Inside our motor's encoder a glass disc, 32 mm across, turns between a light source and a board. Design the part that keeps dust off the disc and holds the light source. Heights start at the seat on the carrier.

The disc lies from 12.2 to 13.2, the board's underside at 15.95. Inside your part a detector board hangs 1 mm below that, out to radius 16.7. The hub's screw turns in a 9 mm hole in the board's middle and ends 0.85 mm short of the board's top. A gasketed cover encloses all this. Below the disc turns a hub, 13 mm across, 20 from height 10.7. A fixed boss, 34 mm across, rises to 1.6 inside your part. Three carrier walls, 10.2 high, and the posts in them leave a radius of 18.5, with 36 degree gaps at 0, 120 and 240 degrees. The walls' sides lean back 2 degrees and their corners are rounded to 1 mm, so a gap is 12 mm wide at the foot and 12.5 at height 7.4. Screw heads, 2.1 high, sit in the gaps at radius 21.3.

The emitter is 3 mm across and 5.2 high, with a 3.8 x 1 mm flange at its base. It points at the disc, parallel to the shaft, at radius 13.5 and 0 degrees. Two 0.6 mm wires lead outward below it. 100 °C; 50,000 a year.

Shielding and holding the emitter go together in one moulding. The ring is 36.6 mm outside with a 1.3 mm wall, so it fits inside the carrier's walls and clears the disc by 1 mm. It ends 0.3 mm under the board, so it doesn't lift the board. That gap stops grit but not fine dust, which is left to the cover's gasket.

A tongue 2 mm thick reaches inward at height 7.4. The emitter pushes up through its 3.08 mm hole until the flange meets the underside, which squares it to the shaft. The hole is 0.08 mm wider than the emitter, so glue holds it there. Its lens then ends 0.6 mm below the disc.

At the same height a lug, 12 mm wide, reaches out into the carrier's gap, passes above the screw head and fixes the angle. The gap is 12.5 mm wide there, which leaves 0.8 degrees each way, or 0.2 mm at the emitter. With a lug of 10.6 mm the ring could turn 3 degrees each way and carry the emitter 0.7 mm aside. A 5 mm high opening at the foot lets the wires out. They fill less than a twentieth of it, and grit could reach the disc through the rest. So the glue that holds the ring on its seat, a paste that doesn't run, also fills the opening round the wires. The board's 9 mm hole would let grit in too: the board's designer is asked to close it with a 12 mm disc of polyimide tape on top, which stays 0.85 mm clear of the hub's screw. Glass-filled PBT stays stiff at 100 °C. The walls lean 1 degree both ways from the parting under the tongue.

The model, in OpenSCAD:

```openscad
// Dust ring. z runs along the shaft from the motor's mounting face: the seat on the carrier, height 0 in the brief, is at z = 97.3.

$fn = 96;
eps = 0.01;

DECK_Z = 94.8;
CARRIER_T = 2.5;
RING_Z = DECK_Z + CARRIER_T;
RING_D = 36.6;
RING_WALL = 1.3;
RING_GAP = 0.3;
HOLDER_Z = 104.7;
HOLDER_T = 2;
HOLDER_W = 6;
RING_KEY_W = 12;  // the carrier's gap is 12.5 wide at the key
RING_KEY_R = 21;
RING_KEY_ROUND = 0.3;
LEAD_WAY = [3, 5];
TRACK_R = 13.5;
LED_D = 3;
DISC_T = 1;
DISC_Z = 109.5;
MASK_GAP = 0.35;  // from the disc up to the mask; mask, photo array and detector board hang under the board
MASK_T = 0.5;
ARRAY_T = 0.9;
DETECTOR_T = 1;
MASK_Z = DISC_Z + DISC_T + MASK_GAP;
BOARD_Z = MASK_Z + MASK_T + ARRAY_T + DETECTOR_T;

function slope(height, degrees) = height * tan(degrees);

outer = RING_D / 2;
inner = RING_D / 2 - RING_WALL;
below = slope(HOLDER_Z - RING_Z, 1);
above = slope(BOARD_Z - HOLDER_Z, 1);
top = BOARD_Z - RING_GAP;

module wall() {
    rotate_extrude($fn = 192)
        polygon([
            [inner + below, RING_Z],
            [outer - below, RING_Z],
            [outer, HOLDER_Z],
            [outer - above, top],
            [inner + above, top],
            [inner, HOLDER_Z]
        ]);
}

// upright post with 1 degree of draft
module drafted_post(r) {
    cylinder(h = HOLDER_T, r1 = r, r2 = r - slope(HOLDER_T, 1));
}

// holder of the emitter, and a key between the carrier's walls
module holder() {
    translate([0, 0, HOLDER_Z]) {
        hull()
            for (x = [TRACK_R, inner])
                translate([x, 0, 0])
                    drafted_post(HOLDER_W / 2);
        hull()
            for (x = [inner - 0.2 + RING_KEY_ROUND, RING_KEY_R - RING_KEY_ROUND], side = [-1, 1])
                translate([x, side * (RING_KEY_W / 2 - RING_KEY_ROUND), 0])
                    drafted_post(RING_KEY_ROUND);
    }
}

// way for the emitter's lead; glue fills it round the wires
module lead_way() {
    foot = LEAD_WAY[0] / 2 + 0.3;
    head = LEAD_WAY[0] / 2;
    translate([inner - 1, 0, 0])
        rotate([90, 0, 90])
            linear_extrude(height = RING_WALL + 2)
                polygon([
                    [-foot, RING_Z - eps],
                    [foot, RING_Z - eps],
                    [foot, RING_Z],
                    [head, RING_Z + LEAD_WAY[1]],
                    [-head, RING_Z + LEAD_WAY[1]],
                    [-foot, RING_Z]
                ]);
}

difference() {
    union() {
        wall();
        holder();
    }
    translate([TRACK_R, 0, HOLDER_Z - eps])
        cylinder(h = HOLDER_T + 2 * eps, r = LED_D / 2 + 0.04);
    lead_way();
}
```
